- One of two fixed handles on a wire basket. The basket is carried by them and hangs from them while it is dipped in acid and alkaline baths.
- Datum: middle of the basket's top, y along its length, z up from the rim.
- It stands on the rim's two end rods, 6 mm round, whose axes are at y = ±172.5.
- It hangs in two hook plates, 4 mm thick, at y = ±150. Their slots are 8 mm wide.
- A gloved hand must fit under it.
- Load: 150 N, half of the basket's proof load, shared by the two hooks.
- Yearly need: 30.

The hooks hold the bail 22.5 mm inside its legs, so each puts 75 x 22.5 = 1,690 N mm into the top. In 6 mm rod that is 80 MPa, against about 200 MPa at yield for 316. One bail could even take the whole load for a moment. The rod also passes the 8 mm slots with 2 mm to spare.

It is a plain U with its legs 345 mm apart, so each stands squarely on top of a rim rod for TIG welding. The bends have R12. That leaves the top straight for 8.5 mm beyond each hook plate, and the bends then stop the basket from sliding off lengthwise.

A height of 57 mm to the rod's axis gives 54 mm of room for the glove. Two bends in cut rod make the part, with no weld in the loaded top.

CAD program (build123d, mm):

```python
"""Bail, drawn about its own middle: x here is the brief's y, and the basket's middle lies 45 mm to one side."""

from build123d import *

BASKET_D = 345
BASKET_R = 12
ROD_D = 6
BAIL_H = 57
BAIL = (BASKET_D, BAIL_H, BASKET_R, ROD_D)


def bent_u(span, depth, radius, diameter, wall=0):
    """A U of rod or tube: its ends stand on z = 0, span apart along x."""
    with BuildPart() as bow:
        with BuildLine(Plane.XZ):
            FilletPolyline((-span / 2, 0), (-span / 2, depth), (span / 2, depth), (span / 2, 0), radius=radius)
        with BuildSketch(), Locations((-span / 2, 0)):
            Circle(diameter / 2)
            if wall:
                Circle(diameter / 2 - wall, mode=Mode.SUBTRACT)
        sweep()
    return bow.part


result = bent_u(*BAIL)
```
